Keep spilt coffee out of a robot's waist drive: this cap closes the top of its pedestal round a turning flange 45 mm across. Heights are from the shelf it stands on. The pedestal is 110 mm across with a 106 mm bore that ends at 11.8 mm; its top 2 mm widen to 107.4 mm, to lead the O-ring in. Eight screw heads, 5.5 mm across and 3 mm high, stand on a 64 mm circle; inside them the reducer, 54 mm across, rises to 5 mm. The robot's skirt turns above 16 mm. The shelf has three M3 threads on a 92 mm circle. Standard seals are to be used, a 45 × 62 × 8 lip seal and a 101 × 2.5 O-ring. The flange turns at 90°/s, and 300 caps are needed a year.

Both seals need round, concentric seats, so the cap is turned from aluminium and anodised.

It stands on the shelf and is 15 mm high, which leaves 1 mm under the skirt. The lip seal presses into a 62 mm seat, 8.3 mm deep, and rests on a lip 1.2 mm thick. Underneath, a 78 mm recess, 5.5 mm deep, clears the reducer's screw heads by 2.5 mm.

The O-ring's groove is 3.3 mm wide and 2 mm deep from the pedestal's bore, so the 2.5 mm cord is squeezed by 20%. A 45° chamfer at the spigot's foot guides the cap in.

The brim starts at 12 mm, 0.2 mm above the pedestal's edge, so the three screws pull the cap onto the shelf. Their heads are countersunk to stay clear of the skirt. The screws stand inside the O-ring, where their 3.4 mm holes, left open, would let coffee run past both seals to the drive. So each goes in with thread locker on its thread and silicone sealant under its head. Both are renewed whenever the cap has been off.

The model, in build123d:

```python
"""Seal cap. Here z is measured from the ground: the shelf, from which the brief gives its heights, is at z = 991."""

from math import cos, radians, sin
from build123d import *

UP = (0, 0, 1)
CUT = Mode.SUBTRACT
CLEAR = {2: 2.4, 2.5: 2.9, 3: 3.4, 4: 4.5, 5: 5.5, 6: 6.6}
PEDESTAL_D = 110
PEDESTAL_T = 2
PEDESTAL_TOP = 1006
WAIST_Z = 978
MOUNT_T = 6
REDUCER_FLANGE = 7
O_RING_Z = 998
O_RING_GROOVE = (2, 3.3)
SEAL_D = 62
SEAL_H = 8


def at(point, way=UP, x_dir=None):
    return Location(Plane(origin=point, x_dir=x_dir, z_dir=way))


def ring(pcd, count, z, way=UP, start=0, centre=(0, 0)):
    turns = [radians(start + 360 * k / count) for k in range(count)]
    return [at((centre[0] + pcd / 2 * cos(a), centre[1] + pcd / 2 * sin(a), z), way) for a in turns]


def span(middle, size):
    return middle - size / 2, middle + size / 2


CAP_SCREWS = ring(92, 3, PEDESTAL_TOP, start=90)


def outline(plane, corners, r=0):
    """A sketch through the corners; a corner's third number is its own radius."""
    with BuildSketch(plane) as face:
        Polygon(*[c[:2] for c in corners], align=None)
        for c in corners:
            if radius := c[2] if len(c) > 2 else r:
                fillet(face.vertices().sort_by_distance((*c[:2], 0))[0], radius)
    return face.sketch


def turned(*profile, mode=Mode.ADD):
    """Revolves the corners (radius, z) about z."""
    revolve(outline(Plane.XZ, profile), Axis.Z, mode=mode)


def disc(d, z, bore=0, centre=(0, 0), mode=Mode.ADD):
    with BuildSketch(Plane.XY.offset(min(z))) as face:
        with Locations(centre):
            Circle(d / 2)
            if bore:
                Circle(bore / 2, mode=CUT)
    extrude(face.sketch, amount=abs(z[1] - z[0]), mode=mode)


def drill(places, d, depth, start=0, mode=CUT):
    """A hole at each place, from start to depth under it; a boss if it is added."""
    with Locations(*[p * Pos(0, 0, -start) for p in places]):
        Cylinder(d / 2, depth - start, align=(Align.CENTER, Align.CENTER, Align.MAX), mode=mode)


def countersink(places, d, depth):
    """For an ISO 10642 head."""
    drill(places, CLEAR[d], depth)
    with Locations(*places):
        Cone(d / 2, 1.12 * d, 0.62 * d, align=(Align.CENTER, Align.CENTER, Align.MAX), mode=CUT)


SHELF_TOP, SEAL_Z = WAIST_Z + REDUCER_FLANGE + MOUNT_T, PEDESTAL_TOP - SEAL_H - 0.3
PEDESTAL_BORE = PEDESTAL_D - 2 * PEDESTAL_T
groove = True

r, spigot, seat, top, floor = PEDESTAL_D / 2, PEDESTAL_BORE / 2 - 0.3, SEAL_D / 2, PEDESTAL_TOP, SEAL_Z
with BuildPart() as cap:
    turned((28.5, floor - 1.2), (39, floor - 1.2), (39, SHELF_TOP), (spigot - 3, SHELF_TOP), (spigot, SHELF_TOP + 3), (spigot, top - 3), (r, top - 3),
           (r, top - 1.5), (r - 1.5, top), (seat + 0.5, top), (seat, top - 0.5), (seat, floor), (28.5, floor))
    countersink(CAP_SCREWS, 3, top - SHELF_TOP)  # inside the O-ring: thread locker on the threads, silicone under the heads
    if groove:
        disc(PEDESTAL_D, span(O_RING_Z, O_RING_GROOVE[1]), PEDESTAL_BORE - 2 * O_RING_GROOVE[0], mode=CUT)

result = cap.part
```
